A front wishbone is a V of two steel legs, and its spring damper has to push down between them. This part bridges the legs and carries the damper's fork.

Datum: the point under the damper's lower pivot, level with the legs' flat tops; x outboard, y along the vehicle.

- Legs: 20 mm wide, their tops flat over the middle 12.5 mm. Their centre lines run from x −78, y ±150 to x 57, y ±15.
- Fork: its foot covers 36 mm in x and 42.6 mm in y about the datum, and is welded on all round. Its two ears stand at y ±20.
- Load: up to 8 kN down on a speed hump, leaning 15° from the vertical.
- The damper's length is settled after this part's height.
- Road spray and stones.
- 200 a year.

The part is a short beam between two sloping supports. At the datum the legs' centre lines lie 72 mm to each side and the ears 20 mm, so 8 kN bends it with 4 kN × 52 mm = 208 N m.

A flat plate laser cut from S355 does this without a bend. At 56 mm wide and 10 mm thick its modulus is 933 mm³, which gives 223 MPa. At 8 mm the stress would be 348 MPa, practically at yield, so 10 mm it is.

The outline is a trapezium, 204 mm long on the inboard edge and 92 mm on the outboard one. Its slanted ends follow the legs at 45° and stop 1.4 mm past their centre lines. That leaves almost 5 mm of flat on each leg's top for a fillet weld. The 56 mm width leaves 10 mm on each side of the fork's foot for its weld. Corners are rounded to 3 mm, and the plate is powder coated with the wishbone.

The model, in build123d:

```python
"""Damper seat."""

import math
from collections import defaultdict, namedtuple
from build123d import *

TRACK = 910
WHEEL_X = TRACK / 2
RIM_OFFSET = 35
STUD_CIRCLE = 100
WALL = 3
LAMP_DEPTH = 75
TIE_BALL = (349, 108, 260)
BALL_SHANK = 27
HUB_FLANGE = 474
HUB_X1 = 484
COTTER_X = 509
COTTER_D = 4
SEAT_T = 10
RACK_Y = 100
RACK_Z = 260
INNER_BALL_X = 185
BRACKET_HOLE = 15
CLINCH_HOLE = 6.4


def outline(corners):
    """A flat face through corners (x, y), rounded where a corner is (x, y, radius)."""
    points, ends = [Vector(*c[:2]) for c in corners], []
    for k, corner in enumerate(corners):
        here = points[k]
        if len(corner) < 3 or not corner[2]:
            ends.append([here])
            continue
        back, on = (points[k - 1] - here).normalized(), (points[(k + 1) % len(points)] - here).normalized()
        half, r = math.radians(back.get_angle(on)) / 2, corner[2]
        ends.append([here + back * (r / math.tan(half)), here + (back + on).normalized() * (r / math.sin(half) - r), here + on * (r / math.tan(half))])
    edges = []
    for end, following in zip(ends, ends[1:] + ends[:1]):
        edges += [Edge.make_three_point_arc(*end)] if len(end) == 3 else []
        edges += [Edge.make_line(end[-1], following[0])] if (end[-1] - following[0]).length > 1e-6 else []
    face = Face(Wire(edges))
    return face if face.normal_at().Z > 0 else -face


Bore = namedtuple("Bore", "at way d depth tapped")
HOLES = defaultdict(list)  # by piece; the damper seat has none


def screw_holes(piece):
    if HOLES[piece]:
        add([Solid.make_cylinder(h.d / 2, h.depth, Plane(h.at, z_dir=h.way)) for h in HOLES[piece]], mode=Mode.SUBTRACT)


HOLES["Lamp bezel"].append(Bore((0, 0, -LAMP_DEPTH), (0, 0, -1), 32, WALL, False))
HOLES["Panel bracket"].append(Bore((0, 0, BRACKET_HOLE), (-1, 0, 0), CLINCH_HOLE, 2, False))
HOLES["Spindle"].append(Bore((8, 0, COTTER_X), (-1, 0, 0), COTTER_D, 16, False))
DISC_FACE = WHEEL_X + RIM_OFFSET
STUDS = [tuple(Vector(STUD_CIRCLE / 2, 0).rotate(Axis.Z, 45 + 90 * k))[:2] for k in range(4)]
HOLES["Hub"] += [Bore((x, y, HUB_X1), (0, 0, -1), 12, HUB_X1 - HUB_FLANGE, False) for x, y in STUDS]
HOLES["Brake disc"] += [Bore((x, y, DISC_FACE), (0, 0, -1), 12.5, DISC_FACE - HUB_X1, False) for x, y in STUDS]
TIE_LINE = Vector(TIE_BALL) - Vector(INNER_BALL_X, RACK_Y, RACK_Z)
TIE_ROD_L = TIE_LINE.length - 2 * BALL_SHANK
HOLES["Tie rod"] += [Bore((0, 0, z), (0, 0, way), d, 28, True) for z, way, d in ((0, 1, 12), (TIE_ROD_L, -1, 16))]  # turning the rod on its outer joint sets the toe
piece = "Damper seat"
corners = [(-28, -102, 3), (28, -46, 3), (28, 46, 3), (-28, 102, 3)]
thickness = SEAT_T
rounds = ()
windows = ()

with BuildPart() as part:
    with BuildSketch():
        add(outline(corners))
        for x, y, d in rounds:
            with Locations((x, y)):
                Circle(d / 2, mode=Mode.SUBTRACT)
        for window in windows:
            add(outline(window), mode=Mode.SUBTRACT)
    extrude(amount=thickness)
    screw_holes(piece)

result = part.part
```
